Boiling silicone oil in a diffusion pump throws up drops, and this baffle keeps them from the vapour jets above while vapour still rises round a central 50.8 mm tube. It stands loose on the boiler floor in a ring groove from 140 to 172 mm in diameter, between fins 6 mm high that are crossed by four oil channels, 16 mm wide and 90° apart; an ejector hangs over it 56 mm above the floor. Oil about 13 mm deep must flow inward under the baffle at whatever angle a fitter sets it down, at 240 °C and under vacuum, and 300 are wanted yearly.

This is a round cover with a hole in the middle, which suits spinning at 300 a year: 1 mm 304 stainless with 3 mm inside corners. Its foot is 171.4 mm across and centres in the groove with 0.3 mm a side. It stands 43 mm high, 13 mm below the ejector.

The wall rises straight, then slopes in, at about 42° from level, to a flat rim. The 90 mm opening leaves 19.6 mm all round the tube for vapour.

Oil enters through 8 mm holes centred 3 mm above the foot. They break through the edge and reach 7 mm up, so 13 mm of oil covers them.

There are 18 holes, 20° apart. Channels 90° apart are then half a pitch out of step, and a hole is never more than 5° from the middle of two opposite channels, so it opens into them. With 20 holes all four channels would be in step, and at the worst angle every hole would face a fin.

The model, in CadQuery:

```python
"""Splash baffle. Z = 0 is the underside of its flat rim; the foot stands on the boiler floor at Z = -42."""

import cadquery as cq

SHEET = 1
SEAM_Z = 42
BOILER_T = 8
FIN_W = 4
FIN_R = 90
FLOOR_Z = SEAM_Z + BOILER_T
OIL_HOLE_H = 3
OIL_HOLES = 18  # however the baffle is turned, holes open into two opposite channels
SPLASH_Z = 92
JET_HOLE = 8
SPIN_R = 3
NEST = 0.3
SPLASH_R = FIN_R - FIN_W - SHEET - NEST
SPLASH_BAFFLE = [(45, 0), (65, 0), (SPLASH_R, -18), (SPLASH_R, FLOOR_Z - SPLASH_Z)]
DRAIN_ANGLE = 90

# The spinning: its inside form, skinned with sheet and open below
part = (
    cq.Workplane("XZ")
    .polyline([(0, 0), *SPLASH_BAFFLE[1:], (0, FLOOR_Z - SPLASH_Z)])
    .close()
    .revolve(360, (0, 0, 0), (0, 1, 0))
    .faces("%CONE")
    .edges("%CIRCLE")
    .fillet(SPIN_R)
    .faces("<Z")
    .shell(SHEET)
)

# Central opening
part = part.cut(cq.Workplane("XY").circle(SPLASH_BAFFLE[0][0]).extrude(2 * SHEET, both=True))

# Ring of radial oil holes, open at the lower rim
jet = cq.Workplane("YZ").circle(JET_HOLE / 2).extrude(3 * SHEET, both=True).val()
holes = (
    cq.Workplane("XY", origin=(0, 0, FLOOR_Z - SPLASH_Z + OIL_HOLE_H))
    .polarArray(SPLASH_R + SHEET, DRAIN_ANGLE, 360, OIL_HOLES)
    .eachpoint(lambda loc: jet.moved(loc))
)

result = part.cut(holes)
```
